Four of these carry a 118 g classroom car over smooth floors, so we need 200,000 a year.

Let z run outward along the axle from the plane where the wheel may begin. The nearest neighbour, a collar or gear hub turning with the axle, ends at least 0.85 mm inboard of it. The axle is a plain rod of 1.99 to 2.02 mm that reaches to z 8. Its centre runs 22 mm above the floor, and the next axle is 80 mm away. Outward there is room to z 18.

Pupils push the wheel on by hand, with 150 N at most, and it should find its own place along the axle. It has to pass on up to 6.4 mN m from the motor, carry 17 N when someone leans on the car, and take a 15 N knock inward at its centre. Keep it light: the car's mass is limited.

Axle height sets the diameter at 44 mm. To keep it light I make a thin cup, 13 mm wide, open toward the car, with a 0.8 mm rim and walls of about 1 mm. PP moulds well at that thickness and survives knocks.

A 5 mm hub reaches in to the open plane. Its bore is blind at z 8, so the wheel is pushed until the axle meets the floor, and a knock goes straight into the axle's end. The bore starts at 2.05 mm to square the wheel, then grips at 1.94 mm over only the last 2.8 mm, which keeps the push within a hand's reach at the middle of the fit.

The mould parts at z 3.8, where the tread is widest. One half forms the cup and bore, the other the outside: 120 fine tread ribs, 20 shoulder lugs and twelve twin spokes with open windows. The lugs are hollowed from inside so that they don't sink. PP is hard and will slip on a polished floor.

The part in CadQuery (millimetres):

```python
"""Wheel."""

from math import cos, radians, sin, tan
import cadquery as cq

DRAFT = 1.0
SLOPE = tan(radians(DRAFT))
LEAD_IN = 0.3
AXLE_D = 2.0
PRESS_BORE = AXLE_D - 0.06  # tight on the thinnest drawn wire
BORE_MOUTH = AXLE_D + 0.05  # ahead of the grip it slips over the shaft and squares the piece
HUB_GRIP = 2.8
WHEEL_D, WHEEL_W = 44.0, 13.0
WHEEL_WALL, RIM_T = 1.0, 0.8
TREAD_R, TREAD_CROWN = 21.9, 0.1
TREAD_RIBS, RIB_R = 120, 0.9
RIB_FROM, RIB_TO = 3.8, 7.2  # the mould parts where the ribs begin
SIDEWALL_Z, SHOULDER_R = 11.0, 3.7
LUGS = 20
LUG_ROOT_W, LUG_TOP_W, LUG_EDGE_R = 4.8, 2.7, 1.4
LUG_OUTER_R, LUG_INNER_R, LUG_SHOULDER_R = 21.6, 16.8, 2.4
RING_R, RING_W, RING_Z, RING_LEAN = 16.0, 1.1, 12.0, 0.1
DISH_RIM_Z, DISH_FLOOR_Z, DISH_BULGE, CAP_R = 11.4, 9.4, 0.5, 4.5
SPOKE_PAIRS = 12
SPOKE_W, SPOKE_GAP = 0.8, 1.1
WINDOW_FROM, SLIT_FROM, WINDOW_TO = 7.4, 9.0, 14.6
FLUTE_W, FLUTE_FROM = 1.0, 3.8  # on both faces the spokes run on toward the hub as ribs
HUB_D, HUB_ROOT_Z = 5.0, 6.8
HUB_BORE_DEPTH = 8.0  # the axle is pushed home to its floor


def polar(r, angle):
    return r * cos(radians(angle)), r * sin(radians(angle))


def corner_at(point):
    """Selects the corner of a sketch that lies nearest to the given point."""
    return cq.selectors.NearestToPointSelector((*point, 0))


def around(body, count, radius=0):
    """Copies of a body, evenly turned about the wheel's axis."""
    return (
        cq.Workplane("XY")
        .polarArray(radius, 0, 360, count)
        .eachpoint(lambda loc: body.val().moved(loc))
    )


def pressed_bore(bore, depth, grip):
    """From z = 0 upward: a chamfer, the mouth, a short cone, and the length that grips."""
    mouth, start = BORE_MOUTH / 2, depth - grip
    return (
        cq.Workplane("XZ")
        .polyline([(0, 0), (mouth + LEAD_IN, 0), (mouth, LEAD_IN), (mouth, start - LEAD_IN),
                   (bore / 2, start), (bore / 2, depth), (0, depth)])
        .close()
        .revolve(360, (0, 0, 0), (0, 1, 0))
    )


def wheel_lug(inset=0.0):
    """One lug on the +x side: it carries the tread on over the shoulder and stands proud of the side wall. Inset, it is the pocket that cores the lug."""
    root, tip, top = LUG_ROOT_W / 2 - inset, LUG_TOP_W / 2 - inset * 0.8, WHEEL_W - inset
    ring, outer = RING_R - RING_W / 2 + inset, LUG_OUTER_R - inset
    across = (
        cq.Workplane("YZ")
        .polyline([(-root, RIB_TO), (root, RIB_TO), (tip, top), (-tip, top)])
        .close()
        .extrude(WHEEL_D / 2)
        .edges("|X and >Z")
        .fillet(LUG_EDGE_R - inset)
    )
    over = top + TREAD_CROWN
    along = (
        cq.Workplane("XZ")
        .polyline([(ring - RING_LEAN, RIB_TO), (outer, RIB_TO), (outer - 2 * TREAD_CROWN, over),
                   (LUG_INNER_R + inset / 2, over), (ring, DISH_RIM_Z - inset / 2)])
        .close()
        .extrude(LUG_ROOT_W, both=True)
        .edges("|Y and >Z")
        .edges(">X")
        .fillet(LUG_SHOULDER_R - inset)
    )
    return across.intersect(along)


def wheel_flutes(z, height):
    """The hollows between the spokes' roots, from the hub out to the windows."""
    length = WINDOW_FROM + FLUTE_W - FLUTE_FROM
    return (
        cq.Workplane("XY", origin=(0, 0, z))
        .polarArray(FLUTE_FROM + length / 2, 180 / SPOKE_PAIRS, 360, SPOKE_PAIRS)
        .slot2D(length, FLUTE_W)
        .extrude(height)
    )


def wheel_room():
    """The hollow of the cup, round the hub and under the spokes."""
    pocket = wheel_lug(WHEEL_WALL)  # keeps the lugs from sinking
    under = SIDEWALL_Z - WHEEL_WALL
    rim, shoulder = (TREAD_R - TREAD_CROWN - RIM_T, 0), (TREAD_R - 2 * TREAD_CROWN - WHEEL_WALL, under)
    hub_root = (HUB_D / 2, HUB_ROOT_Z)
    outline = (
        cq.Workplane("XY")
        .polyline([hub_root, (HUB_D / 2 - HUB_ROOT_Z * SLOPE, 0), rim, shoulder, (WINDOW_TO, under)])
        .sagittaArc(hub_root, -DISH_BULGE)
        .close()
    )
    section = (
        cq.Sketch()
        .face(outline.val())
        .vertices(corner_at(shoulder))
        .fillet(SHOULDER_R - WHEEL_WALL)
        .reset()
        .vertices(corner_at(hub_root))
        .fillet(WHEEL_WALL / 2)
        .reset()
    )
    return (
        cq.Workplane("XZ")
        .placeSketch(section)
        .revolve(360, (0, 0, 0), (0, 1, 0))
        .union(around(pocket, LUGS))
        .union(wheel_flutes(0, DISH_FLOOR_Z - WHEEL_WALL))
    )


def wheel_openings():
    """The slit of the twin spoke on +x, and the window beside it."""
    pair, step = SPOKE_GAP + 2 * SPOKE_W, 360 / SPOKE_PAIRS
    base = cq.Plane.XY((0, 0, HUB_ROOT_Z))
    between = cq.Workplane(base).circle(WINDOW_TO).circle(WINDOW_FROM).extrude(WHEEL_W)
    slit = (
        cq.Workplane(base)
        .center((SLIT_FROM + WINDOW_TO) / 2, 0)
        .slot2D(WINDOW_TO - SLIT_FROM, SPOKE_GAP)
        .extrude(WHEEL_W)
    )
    return (
        cq.Workplane(base)
        .polyline([(0, 0), (WHEEL_D, 0), polar(WHEEL_D, step)])
        .close()
        .offset2D(-pair / 2)
        .extrude(WHEEL_W)
        .intersect(between)
        .edges("|Z")
        .fillet(SPOKE_W / 2)
        .union(slit)
    )


room, lug, openings = wheel_room(), wheel_lug(), wheel_openings()
bore = pressed_bore(PRESS_BORE, HUB_BORE_DEPTH, HUB_GRIP)
ring_in = RING_R - RING_W
shoulder = (TREAD_R - 2 * TREAD_CROWN, SIDEWALL_Z)
outline = (
    cq.Workplane("XY")
    .polyline([(CAP_R, DISH_FLOOR_Z), (0, DISH_FLOOR_Z), (0, 0), (TREAD_R - TREAD_CROWN, 0), (TREAD_R, RIB_FROM), shoulder,
               (RING_R, SIDEWALL_Z), (RING_R - RING_LEAN, RING_Z), (ring_in + RING_LEAN, RING_Z), (ring_in, DISH_RIM_Z)])
    .sagittaArc((CAP_R, DISH_FLOOR_Z), -DISH_BULGE)
    .close()
)
section = cq.Sketch().face(outline.val()).vertices(corner_at(shoulder)).fillet(SHOULDER_R).reset()
rib = cq.Workplane(
    obj=cq.Solid.makeCone(RIB_R, RIB_R - TREAD_CROWN, RIB_TO - RIB_FROM, cq.Vector(0, 0, RIB_FROM), cq.Vector(0, 0, 1))
).rotate((0, 0, 0), (0, 0, 1), 180)

wheel = (
    cq.Workplane("XZ")
    .placeSketch(section)
    .revolve(360, (0, 0, 0), (0, 1, 0))
    .union(around(lug, LUGS))
    .union(around(rib, TREAD_RIBS, WHEEL_D / 2 - RIB_R))
    .cut(room)
    .cut(around(openings, SPOKE_PAIRS))
    .cut(wheel_flutes(DISH_FLOOR_Z, WHEEL_W))
    .cut(bore)
)

result = wheel
```
